Two AAA cells (10.5 × 44.5 mm at most) lie side by side and head to tail in the belly of a toy, in a box that opens downward and is held between shell faces 24.2 mm apart. Its contacts are 0.5 mm plates, 9.6 mm high: a bridge at the front, two terminals at the back, with 1.5 mm tabs and, on the terminals, 3.2 mm solder tags, all pointing up. Each cell's minus end presses on a spring 4.4 mm long when fitted. The plus plates have two slots each, 1.2 mm wide and 2.6 mm either side of the cell's axis, and a reversed cell must make no contact. The door closes the opening with an M2 screw, 52.8 mm behind the bay's front wall on the centre line, and a front tab 6 mm wide, whose upper face lies 2.5 mm below the rim and must not lift. Children change the cells often; 60,000 boxes a year.

A cell of 44.3 mm, its spring and two plates add up to a bay 49.7 mm long; the longest cell presses its spring 0.2 mm further. It is 21.6 mm wide and 10.8 mm high, which admits the largest cells. ABS walls of 1.1 mm, drafted inside and out under a 1.2 mm roof, bring the outside to 24 mm at the rim, so the shells trap the box without screws.

Two ribs stand through the slots of each plus plate, 0.5 mm proud of it. A cell's pip reaches the metal between them, while the flat end of a reversed cell rests on the ribs. Plus and minus signs are sunk in the roof.

Slots in the roof let the tags and tabs through, and the tabs are curled over outside to hold the plates. A low rib parts the cells.

The door is opened often, and a thread cut in plastic would wear out. A 6 mm boss behind the bay therefore takes a pressed brass insert, 3 mm across its knurl. The door's screw pulls it back out the way it went in, and a 3 mm hole would give it no grip. The hole is therefore cored at 2.8 mm, and the knurl bites 0.1 mm into the plastic all round. At the front, a lug reaches 2.2 mm below the rim and keeps the door's tab down.

CAD program (CadQuery, mm):

```python
"""Battery box. X points to the back, Y up; the bay's front wall is at X = 3.2, its rim at Y = -46, its centre line at Z = 0."""

import math
import cadquery as cq

FINE_DRAFT = 0.6
FIT = 0.1  # room for the contacts' tags and tabs in their slots: a side in width, in all in thickness
LEAD_IN = 0.3
RIB = 1.1
CELL_L = 44.3
CELL_Y = -40.6
CELL_Z = 5.4
PLATE_T = 0.5
PLATE_W = 9.4
TAG_W = 3.2
TAB_W = 1.5
GUARD_AT = 2.6
GUARD_W = 0.9
GUARD_L = 3.9
GUARD_PROUD = 0.5
SIGN_L, SIGN_W, SIGN_DEEP, SIGN_IN = 4, 1, 0.3, 8  # plus and minus, in the bay's roof
TERMINAL = [0], [0], [(PLATE_W - TAB_W) / 2], [-GUARD_AT, GUARD_AT]  # the places of its cells, solder tags, tabs and slots
BRIDGE = [-CELL_Z, CELL_Z], [], [-CELL_Z, CELL_Z], [CELL_Z - GUARD_AT, CELL_Z + GUARD_AT]
SPRING_FITTED = 4.4
BAY_FRONT, BAY_Z, BAY_H, BOX_WALL = 3.2, 10.8, 10.8, 1.2
BAY_BACK = BAY_FRONT + CELL_L + SPRING_FITTED + 2 * PLATE_T
BAY_LOW, BAY_TOP = CELL_Y - BAY_H / 2, CELL_Y + BAY_H / 2
DOOR_TAB_W = 6
DOOR_TAB_T = 1.3
DOOR_TAB_Y = -49.8
DOOR_SCREW_X = 56
INSERT_D = 3
INSERT_GRIP = 0.2  # the hole is so much narrower than the insert, whose knurl bites into it
INSERT_HOLE_L = 5.2
INSERT_BOSS = 6


def tan(degrees):
    return math.tan(math.radians(degrees))


def upward(height):
    """A workplane at this height; its Z is the box's Y, which points up."""
    return cq.Workplane(cq.Plane(origin=(0, height, 0), xDir=(1, 0, 0), normal=(0, 1, 0)))


def pad(x0, x1, y0, y1, z0, z1, draft=FINE_DRAFT):
    """A block that narrows from z0 toward z1."""
    return (
        upward(z0)
        .moveTo((x0 + x1) / 2, (y0 + y1) / 2)
        .rect(x1 - x0, y1 - y0)
        .extrude(z1 - z0, taper=draft)
    )


def turned(profile):
    """A round post or hole on the door screw's axis, from (radius, height) points."""
    return (
        cq.Workplane("XY")
        .polyline([(DOOR_SCREW_X + r, y) for r, y in profile])
        .close()
        .revolve(360, (DOOR_SCREW_X, 0), (DOOR_SCREW_X, 1))
    )


roof, lean = BAY_TOP + BOX_WALL, BAY_H * tan(FINE_DRAFT)

boss_h = INSERT_HOLE_L + BOX_WALL
boss = turned([
    (0, BAY_LOW),
    (INSERT_BOSS / 2, BAY_LOW),
    (INSERT_BOSS / 2 - boss_h * tan(FINE_DRAFT), BAY_LOW + boss_h),
    (0, BAY_LOW + boss_h),
])

# the insert's hole, with a lead-in at its mouth
hole_r = (INSERT_D - INSERT_GRIP) / 2
insert_hole = turned([
    (0, BAY_LOW),
    (hole_r + LEAD_IN, BAY_LOW),
    (hole_r, BAY_LOW + LEAD_IN),
    (hole_r, BAY_LOW + INSERT_HOLE_L),
    (0, BAY_LOW + INSERT_HOLE_L),
])

box = (
    pad(BAY_FRONT - BOX_WALL, BAY_BACK + BOX_WALL, -BAY_Z - BOX_WALL, BAY_Z + BOX_WALL, BAY_LOW, roof)
    .union(boss)
    .union(pad(BAY_FRONT - BOX_WALL, BAY_FRONT - lean, -DOOR_TAB_W / 2, DOOR_TAB_W / 2, BAY_LOW, DOOR_TAB_Y + DOOR_TAB_T + LEAD_IN))
    .cut(pad(BAY_FRONT - lean, BAY_BACK + lean, -BAY_Z - lean, BAY_Z + lean, BAY_LOW, BAY_TOP))
    .union(pad(BAY_FRONT + 6, BAY_BACK + 0.5, -RIB / 2, RIB / 2, BAY_TOP, BAY_TOP - 2.6))  # parts the cells
    .cut(insert_hole)
)

plus_ends = (BAY_FRONT, 1, CELL_Z), (BAY_BACK, -1, -CELL_Z)  # the end wall, the way into the bay, the cell
for wall, way, cell in plus_ends:
    ends = sorted((wall - way * 0.5, wall + way * (PLATE_T + GUARD_PROUD)))
    for at in (cell - GUARD_AT, cell + GUARD_AT):
        box = box.union(pad(*ends, at - GUARD_W / 2, at + GUARD_W / 2, BAY_TOP, BAY_TOP - GUARD_L))

for wall, way, cell in plus_ends:
    x = wall + way * SIGN_IN
    box = box.cut(upward(BAY_TOP).pushPoints([(x, cell), (x, -cell)]).rect(SIGN_L, SIGN_W).extrude(SIGN_DEEP))
    box = box.cut(upward(BAY_TOP).moveTo(x, cell).rect(SIGN_W, SIGN_L).extrude(SIGN_DEEP))

# slots for the contacts' tags and tabs
slot = PLATE_T + FIT
for x, middles, (_, tags, tabs, _) in ((BAY_FRONT + slot / 2, [0], BRIDGE), (BAY_BACK - slot / 2, [-CELL_Z, CELL_Z], TERMINAL)):
    for at, wide in [*[(z, TAG_W) for z in tags], *[(z, TAB_W) for z in tabs]]:
        box = box.cut(
            upward(BAY_TOP)
            .pushPoints([(x, middle - at) for middle in middles])
            .rect(slot, wide + 2 * FIT)
            .extrude(BOX_WALL)
        )

result = box
```
